Six sensors watch for stairs under a robot vacuum, and each needs a dust-tight holder that it can see through. Datum: centre of the holder's lower face, 21 mm above the floor.

1. Holds an infrared sensor with a body 10.2 × 4.6 mm. With its two downward lenses it is 9.8 mm high.
2. Goes up from below into a slot in the chassis wall, 32.4 × 7.6 mm and 11.1 mm high. At each end a tongue of the wall, 2.7 mm thick, reaches 2.2 mm into the slot. It lies from 2.0 mm inboard to 0.7 mm outboard of the centre.
3. A plate underneath leaves 26 × 7.5 mm open and carries the holder.
4. The lenses need a clear view straight down, through dust and wiping.
5. 1,800,000 a year.

Making holder and window in one piece removes a joint that dust could enter, so the whole part is clear polycarbonate. The lower face is the window, 1.2 mm thick and formed by a polished cavity face. Everything else lies on the core, whose tip in the sensor's pocket is polished too, because the beams also pass through the window's upper face.

The body is 32 × 7.2 × 11 mm. A 3.1 mm groove at each end slides over the wall's tongue with 0.2 mm of play on either side. That locates the sensor without screws, and the plate below keeps the holder in.

The sensor's pocket is 10.6 × 5 mm at its mouth and narrows by half a degree a side, so the sensor drops in from above and still clears at the bottom. Two more pockets beside it hollow out the ends. The walls round the pockets then stay between about 1.0 and 1.5 mm, so that they do not sink or distort the window. Only the lips outboard of the two grooves are thicker: they are solid, 2.7 mm thick and 2.2 mm long. They may sink a little, but about 10 mm away from the lenses.

The part in build123d (millimetres):

```python
"""Cliff housing."""

from functools import cache
from build123d import *

SIDES = (1, -1)  # right, left
DRAFT = 0.6


def either(*angles):
    return [s * a for s in SIDES for a in angles]


CLIFF_H = 11


def poly(*corners):
    """A polygon; a third number rounds that corner."""
    with BuildSketch() as sketch:
        Polygon(*[c[:2] for c in corners], align=None)
        for c in corners:
            if len(c) > 2 and c[2]:
                fillet(sketch.vertices().sort_by_distance((*c[:2], 0))[0], c[2])
    return sketch.sketch


def rect(x0, x1, y0, y1, r=0):
    return poly((x0, y0, r), (x1, y0, r), (x1, y1, r), (x0, y1, r))


def tile(at, w, h, r=0):
    return rect(at[0] - w / 2, at[0] + w / 2, at[1] - h / 2, at[1] + h / 2, r)


def mirrored(*corners):
    """A polygon from the corners of its right half."""
    return poly(*corners, *[(-c[0], *c[1:]) for c in reversed(corners)])


def drawn(sketch, z0, z1, draft=DRAFT, on=Plane.XY):
    """A sketch at z0, extruded to z1 with its sides leaning in by the draft."""
    solids = [Solid.extrude(Pos(0, 0, z0) * face, (0, 0, z1 - z0)) for face in sketch.faces()]
    if draft:
        neutral = Plane((0, 0, z0), z_dir=(0, 0, z1 - z0))
        solids = [s.draft([f for f in s.faces() if abs(f.normal_at().Z) < 0.5], neutral, draft) for s in solids]
    return Compound([on.location * s for s in solids])


def pad(sketches, z0, z1, draft=DRAFT, on=Plane.XY, mode=Mode.ADD):
    add([solid for sketch in (sketches if isinstance(sketches, list) else [sketches]) for solid in drawn(sketch, z0, z1, draft, on).solids()], mode=mode)


def pocket(sketches, z0, z1, draft=DRAFT, on=Plane.XY):
    pad(sketches, z0, z1, draft, on, Mode.SUBTRACT)


def cliff_outline(grow=0):
    """The cliff sensor's housing, whose grooved ends slide on the chassis wall."""
    w, d, groove = 16 + grow, 3.6 + grow, 13.8 + grow
    return mirrored((w, -d), (w, -2.2 + grow), (groove, -2.2 + grow), (groove, 0.9 - grow), (w, 0.9 - grow), (w, d))


@cache
def make_cliff_housing():
    with BuildPart() as housing:
        pad(cliff_outline(), 0, CLIFF_H, 0.5)
        pocket([tile((0, 0), 10.6, 5), *[tile((x, 0), 6, 4.8) for x in either(9.4)]], CLIFF_H, 1.2, 0.5)
    return housing.part


result = make_cliff_housing()
```
